Needed: an end stop for the lower end of a plastic lead screw in a robot leg, ten a year.

- The screw is 30 mm across with two flats 26 mm apart. Its end has a tongue 12 mm wide and 2 mm high, parallel to the flats, and an M4 thread 10 mm deep on the axis.
- On its way up the stop passes through a 30.2 mm bore and between rollers 26 mm apart. It must then catch on the nut, whose thread crests stand at 28.8 mm diameter.
- On its way down it lands on a plug face. A hole 13 mm across and 13 mm deep opens in that face.
- A light beam 2 mm wide crosses this hole, its axis 5 mm below the face. The stop, with its fastening, must break it at least 2 mm before landing.
- Stall force at either end: 270 N.
- The leg works in an MRI scanner, so metal is ruled out.

The collar has to follow the screw between the rollers, so it repeats the screw's section: 30 mm round with flats 26 mm apart. A 12.1 mm slot fits over the tongue and keeps both pairs of flats in line. Without it the collar could turn and jam on a roller. Along the slot only the M4 screw places the collar, and the 4.5 mm hole lets it sit 0.25 mm off centre, while the 30.2 mm bore leaves 0.1 mm a side. Placed by the screw alone it could jam in the bore, so I have collar and lead screw laid with their round sides in one 90° V-block while the M4 screw is tightened. The V touches them 45° from the middle of the round side, which reaches 60°, and so brings both onto one axis.

I turn it from PPSU bar and mill flats and slot. The body is 9 mm thick, which leaves 6.8 mm below the slot.

A 12 mm stub reaches 5 mm into the plug's hole, with 0.5 mm of play all round. The M4 screw's head stands about 3 mm beyond it and breaks the beam first, a little over 2 mm before the collar lands.

At the upper stop the screw carries the full 270 N: 31 MPa on its 8.8 mm² stress area, which nylon bears. The collar laps the nut's crests by only 0.6 mm, and 0.4 mm of that is chamfer, so that stop is for emergencies, not for homing.

The model, in build123d:

```python
"""Tail collar. Stops the screw at both ends of its stroke; the head of its screw has broken the limit beam 2 before the lower one."""

from build123d import *

CLEAR = {3: 3.4, 4: 4.5, 5: 5.5, 6: 6.6}  # ISO 273, medium
LEAD_IN = 0.4
SCREW_D = 30
SCREW_FLATS = 26
TONGUE_W = 12
TONGUE_H = 2
COLLAR_T = 9
STUB_D = 12
STUB_L = 5


def outline(corners, plane=Plane.XY):
    """A sketch through (x, y, corner radius, radius of the edge that follows: + bulges to its left)."""
    corners = [(*c, 0, 0)[:4] for c in corners]
    with BuildSketch() as sketch:
        with BuildLine():
            for (x, y, _, bulge), end in zip(corners, corners[1:] + corners[:1]):
                RadiusArc((x, y), end[:2], bulge) if bulge else Line((x, y), end[:2])
        make_face()
        for x, y, radius, _ in corners:
            if radius:
                fillet(sketch.vertices().sort_by_distance((x, y, 0))[0], radius)
    face = sketch.sketch.faces()[0]
    return plane * (face if face.normal_at().Z > 0 else -face)


def turn(*points, mode=Mode.ADD):
    """Revolves the half section (r, z, radius of the edge that follows) about Z."""
    revolve(outline([(r, z, 0, *arc) for r, z, *arc in points], Plane.XZ), Axis.Z, mode=mode)


def flats(points, z, up=1):
    return [Plane((x, y, z), z_dir=(0, 0, up)) for x, y in points]


def holes(planes, *steps):
    """Stepped holes (diameter, depth) that go in against each plane's normal."""
    for diameter, depth in steps:
        with Locations(*planes):
            Cylinder(diameter / 2, depth, align=(Align.CENTER, Align.CENTER, Align.MAX), mode=Mode.SUBTRACT)


def tube(outer, inner, z0, z1, lead=0):
    """A plain ring, with a lead-in on both outer edges."""
    r = outer / 2
    skin = [(r - lead, z0), (r, z0 + lead), (r, z1 - lead), (r - lead, z1)] if lead else [(r, z0), (r, z1)]
    turn((inner / 2, z0), *skin, (inner / 2, z1))


with BuildPart() as collar:
    tube(SCREW_D, 0, -COLLAR_T, 0, LEAD_IN)
    tube(STUB_D, 0, -COLLAR_T - STUB_L, -COLLAR_T)
    Box(SCREW_FLATS, SCREW_D, 4 * COLLAR_T, mode=Mode.INTERSECT)
    Box(TONGUE_W + 0.1, SCREW_D, 2 * TONGUE_H + 0.4, mode=Mode.SUBTRACT)
    holes(flats([(0, 0)], 0), (CLEAR[4], COLLAR_T + STUB_L))  # too wide to centre the collar: it is lined up with the lead screw in a V-block as the M4 screw is tightened

result = collar.part
```
